900 times a year, a drone's motor pod needs a floor that lets cooling air in and rain out, and comes off for service. It closes a round opening of 121 mm from below, in a pod about 129 mm wide there, on a plane that slopes by 17°. Measured up the slope from the opening's centre, a bracket inside has M3 threads at −8 and 21 mm, on the centre line; the air needs about 3,000 mm² of openings, and the only loads are the floor's own weight and vibration.

The slope drains the pod by itself, so a flat disc will do. I laser cut it from 0.6 mm 5052: it carries only itself, and thin sheet keeps weight off the end of an arm. No bends or tools are needed.

At 124 mm across, it overlaps the 121 mm opening by 1.5 mm all round and stays inside the pod's outline. Two 3.4 mm holes match the bracket's threads, and the two screws also keep it from turning.

Eighteen radial slots of 28 × 7 mm open 18 × 185.5 = 3,340 mm². They run from radius 27 to 55 mm. The inner ends leave solid sheet round the screws, and bars of 3.6 mm at the narrowest; the outer ends stay 5.5 mm inside the opening, so the pod's rim covers none of them.

The model, in CadQuery:

```python
"""Pod floor. Lies against the pod's rim from below. Its slots let cooling air in and rain out."""

import cadquery as cq

M3_CLEAR = 3.4
FLOOR_SCREWS = [(-8, 0), (21, 0)]
POD_FLOOR_D, POD_FLOOR_T = 124, 0.6

floor = (
    cq.Workplane("XY")
    .circle(POD_FLOOR_D / 2)
    .polarArray(41, 0, 360, 18)
    .slot2D(28, 7)
    .pushPoints(FLOOR_SCREWS)
    .circle(M3_CLEAR / 2)
    .extrude(POD_FLOOR_T)
)

result = floor
```
